A flat plate carries the mopping cloth under a robot's water tank.

- Datum: robot's centre on the floor; x forward, y left.
- Cloth: 5 mm thick, radius 170, |y| up to 147, front edge x = −68.5, with side wings to x = −50. It is held by 0.5 mm hook tape round the edge and must be squeezed to 4.2 mm.
- Tank: underside z = 18. Slots 8.6 × 2.8 mm at (−81, ±82.8) have outer edges at y = ±84.2, gripped at z = 20.2. A magnet faces down at (−135, 0).
- Water drips at x = −78.5, y = ±18 and ±54.
- A second magnet signals to a sensor above (−78, 117). It must pass under a ledge at z = 15.9. All magnets are discs, 6 mm across and 3 mm thick.
- Tyres reach back to x = −47.5.
- Upward push up to 17 N. Wet, removed by hand. 60,000 a year.

The cloth needs even pressure, so the underside is one plane at z = 4.2 once the tape is on: the middle stands 0.5 mm proud, and the edge is set back for the tape. The bed is 2.3 mm thick in the middle and only 1.8 mm over the tape, where the hooks stand. A hollow rim, ribbed inside and reaching z = 12, stiffens it, and ramps down to z = 10 at the wings.

Two studs and the magnet's post reach z = 18 and pass the 17 N straight into the tank. The signal magnet's post stops at 15, which clears the ledge by 0.9 mm.

Two snap hooks rise 13.7 mm to the slots' edges. With 0.8 mm barbs and 1.4 mm roots they strain by 1.5 × 1.4 × 0.8 / 13.7² = 0.9 %, which ABS repeats safely. A 45° ramp lets them release by hand, and seven small ribs on each side give grip.

Four 4 mm holes pass the water. Windows beside the hooks let core pins form the barbs, so the mould needs no slides.

The part in build123d (millimetres):

```python
"""Mop carrier."""

import math
from build123d import *

DRAFT, RIB_DRAFT = 1, 0.7  # degrees: usual, and on tall thin walls
SHUT_OFF = 3  # degrees: on edges along which cavity and core shut on each other
BIN_WALL = 2.2
THIN = 1.8
BOND = 0.14  # the play of a bearing, magnet or sensor in the moulded seat that it is glued in
R = 167.5
SKIRT, DECK = 18, 82
HALL_AT = (-78, 117)
CLIP_WINDOW = 2.6
OUTLET_X = -78.5
OUTLETS_Y = (-54, -18, 18, 54)
CARRIER_R, CARRIER_Y, CARRIER_Z, CARRIER_TOP, CARRIER_X, WING_Y = 166, 143, 4.2, 12, (-69.5, -60), 107  # it squeezes the cloth against the floor
WING_RAMP, WING_TOP, GRIP_ANGLE, GRIP_STEP, GRIPS = (-93, -87), 10, 128.5, 0.7, 7
MOP_HOOK, MOP_MAGNET, MOP_STUD, SIGNAL_TOP, TAPE_W, TAPE_T = (-81, 84), (-135, 0), (-96, 75), 15, 22, 0.5


def polar(r, angle, centre=(0, 0)):
    return centre[0] + r * math.cos(math.radians(angle)), centre[1] + r * math.sin(math.radians(angle))


def both(*points):
    """Each place on the left and on the right."""
    return [(x, side * y) for x, y in points for side in (1, -1)]


def discs(d, *centres):
    with BuildSketch() as s:
        with Locations(*(centres or [(0, 0)])):
            Circle(d / 2)
    return s.sketch


def rect(x0, x1, y0, y1, r=0, grow=0):
    with BuildSketch() as s:
        with Locations(((x0 + x1) / 2, (y0 + y1) / 2)):
            Rectangle(abs(x1 - x0) + 2 * grow, abs(y1 - y0) + 2 * grow)
        if r:
            fillet(s.vertices(), r + grow)
    return s.sketch


def pads(length, width, *centres, r=0):
    return Sketch() + [rect(x - length / 2, x + length / 2, y - width / 2, y + width / 2, r) for x, y in centres]


def polygon(*points, r=0):
    area = sum(a[0] * b[1] - b[0] * a[1] for a, b in zip(points, points[1:] + points[:1]))
    with BuildSketch() as s:
        Polygon(*(points if area > 0 else points[::-1]), align=None)
        if r:
            fillet(s.vertices(), r)
    return s.sketch


def rounded(sketch, r):
    with BuildSketch() as s:
        add(sketch)
        fillet(s.vertices(), r)
    return s.sketch


def prism(sketch, z0, z1, taper=0, plane=Plane.XY):
    """A sketch extruded from z0 to z1 of a plane, narrowing on its way by the draft angle."""
    way, solids = Vector(0, 0, z1 - z0), []
    for face in sketch.faces():
        solid = Solid.extrude(face.moved(Pos(0, 0, z0)), way)
        if taper:
            solid = solid.draft([f for f in solid.faces() if abs(f.normal_at().Z) < 0.5], Plane((0, 0, z0), z_dir=way), taper)
        solids.append(solid.moved(plane.location))
    return solids


def tub(sketch, mouth, floor, taper, r):
    """A prism whose floor meets its walls in a radius: a pocket, or the outside of one."""
    return [solid.fillet(r, solid.faces().sort_by(Axis.Z)[-1 if floor > mouth else 0].edges()) for solid in prism(sketch, mouth, floor, taper)]


def turned(*profile, at=((0, 0),), arc=(0, 360)):
    """A profile of (radius, z) revolved about upright axes."""
    solid = Solid.revolve(Face(Wire.make_polygon([(*polar(r, arc[0]), z) for r, z in profile])), arc[1] - arc[0], Axis.Z)
    return [solid.moved(Pos(x, y)) for x, y in at]


def posts(d, places, root, tip):
    """Bosses that are d across at their tips."""
    return prism(discs(d, *places), tip, root, -RIB_DRAFT)


def seat(d, places, mouth, end):
    """A seat for a magnet: 3 mm deep, straight over its last 2.5 mm, and opening toward its mouth."""
    way = math.copysign(1, end - mouth)
    land = end - way * min(3, abs(end - mouth) - 0.5)
    lead = [(d / 2 + 0.0105 * abs(land - mouth), mouth + 0.4 * way)] if abs(land - mouth) > 1 else []
    return turned((0, mouth), (d / 2 + 0.3, mouth), *lead, (d / 2, land), (d / 2, end), (0, end), at=places)


def join(*features):
    add([solid for solids in features for solid in solids])


def cut(*features):
    add([solid for solids in features for solid in solids], mode=Mode.SUBTRACT)


def trimmed(solids, keep=(), away=()):
    """What of the solids lies inside keep and outside away."""
    shape = Part() + solids
    shape = Part() + shape.intersect(Part() + keep) if keep else shape
    return (shape - away if away else shape).solids()


RIGHT = Plane.XZ


def clip(at, width, root, catch, gap, barb, ramp):
    """A snap arm that stands on z = root with its face on x = 0. Its barb points to -x, and grips an edge at x = -gap, z = catch with a ramp that lets go."""
    tip = catch + barb * math.tan(math.radians(ramp))
    profile = polygon((0, root), (1.4, root), (1.1, tip + 2.8), (0.2, tip + 2.8), (-gap - barb, tip + 0.4), (-gap - barb, tip), (-gap, catch), (0.1 - gap, catch - 1))
    solids = trimmed(prism(profile, -width, width, 0, RIGHT), prism(pads(10, width, (0, 0)), root, tip + 4, SHUT_OFF))
    return [solid.moved(at) for solid in solids]


def clip_windows(places, width, deep=CLIP_WINDOW):
    """Through these the mould reaches the barbs."""
    return Sketch() + [rect(-deep, 0, -width / 2 - 0.3, width / 2 + 0.3).moved(at) for at in places]


TANK_FLOOR = SKIRT + BIN_WALL


def mop_outline(r, half, fronts):
    return discs(2 * r) & (rect(-R - 10, fronts[0], -half, half) + [rect(fronts[0] - 1, fronts[1], side * WING_Y, side * half) for side in (1, -1)])


def carrier_outline(by=0):
    return mop_outline(CARRIER_R - by, CARRIER_Y - by, [x - by for x in CARRIER_X])


def carrier_bed(by, front):
    return discs(2 * (CARRIER_R - by)) & rect(-R, front, by - CARRIER_Y, CARRIER_Y - by)


def over_wings(by):
    """The room above the carrier, whose rim ramps down to its wings."""
    return prism(polygon((-R, CARRIER_TOP - by), (WING_RAMP[0], CARRIER_TOP - by), (WING_RAMP[1], WING_TOP - by), (0, WING_TOP - by), (0, DECK), (-R, DECK)), -R, R, 0, RIGHT)


MOP_HOOKS = [Pos(MOP_HOOK[0], side * MOP_HOOK[1]) * Rot(0, 0, -90 * side) for side in (1, -1)]
MOP_CLIP = 8.6, CARRIER_Z + TAPE_T + THIN, TANK_FLOOR + 0.05, 0.2, 0.8, 45
DRIP_HOLES = [(OUTLET_X, y) for y in OUTLETS_Y]

low = CARRIER_Z + TAPE_T
top = low + THIN
with BuildPart() as p:
    join(prism(carrier_outline(), low, CARRIER_TOP, 5))
    chamfer(p.faces().sort_by(Axis.Z)[-1].edges(), 0.8)
    grips = [side * (GRIP_ANGLE - k * GRIP_STEP) for k in range(GRIPS) for side in (1, -1)]
    join(*[prism(pads(2, 1.2, (CARRIER_R - 0.7, 0)).moved(Rot(0, 0, a)), low, WING_TOP + 0.5, 2 * DRAFT) for a in grips])
    # a raised, hollow rim with ribs round a flat bed; studs and hooks for the tank, and the magnets' seats
    cut(over_wings(0), tub(rounded(carrier_bed(17.8, CARRIER_X[0] - 2.2), 1.2), CARRIER_TOP + 0.2, top, 2 * DRAFT, THIN / 2))
    rim = carrier_outline(2) - carrier_bed(15.6, 0) - rect(CARRIER_X[0] - 2, 0, -CARRIER_Y + 15.6, CARRIER_Y - 15.6)
    rim += [rect(CARRIER_X[0] - 0.2, CARRIER_X[1] - 2, side * (WING_Y + 2), side * (CARRIER_Y - 2)) for side in (1, -1)]
    rim -= [rect(0, R, -0.5, 0.5).moved(Rot(0, 0, a)) for a in range(124, 240, 7)]
    for pocket in rounded(rim, 1.2).faces():
        roof = CARRIER_TOP if pocket.center().X < WING_RAMP[0] else WING_TOP
        cut(trimmed(tub(pocket, low, roof - THIN, 2 * DRAFT, THIN / 2), away=over_wings(THIN - 0.1)))
    join(prism(carrier_bed(TAPE_W + 0.5, CARRIER_X[0] - TAPE_W - 0.5), low, CARRIER_Z), posts(7, both(MOP_STUD), top, SKIRT))
    join(prism(rect(0.05 - CARRIER_R, 1.6 - CARRIER_R, -1.9, 1.9), low, CARRIER_Z))  # the gate's tab
    for at, tip in ((MOP_MAGNET, SKIRT), (HALL_AT, SIGNAL_TOP)):
        join(posts(9.4, [at], top, tip))
        cut(prism(discs(6.4, at), CARRIER_Z, tip - 4.6, DRAFT), seat(6 + BOND, [at], tip, tip - 3))
    cut(prism(discs(4, *both(MOP_STUD)), CARRIER_Z, SKIRT - 1.6, DRAFT))
    cut(prism(clip_windows(MOP_HOOKS, MOP_CLIP[0]) + discs(4, *DRIP_HOLES), low, top))
    join(*[clip(at, *MOP_CLIP) for at in MOP_HOOKS])

result = p.part
```
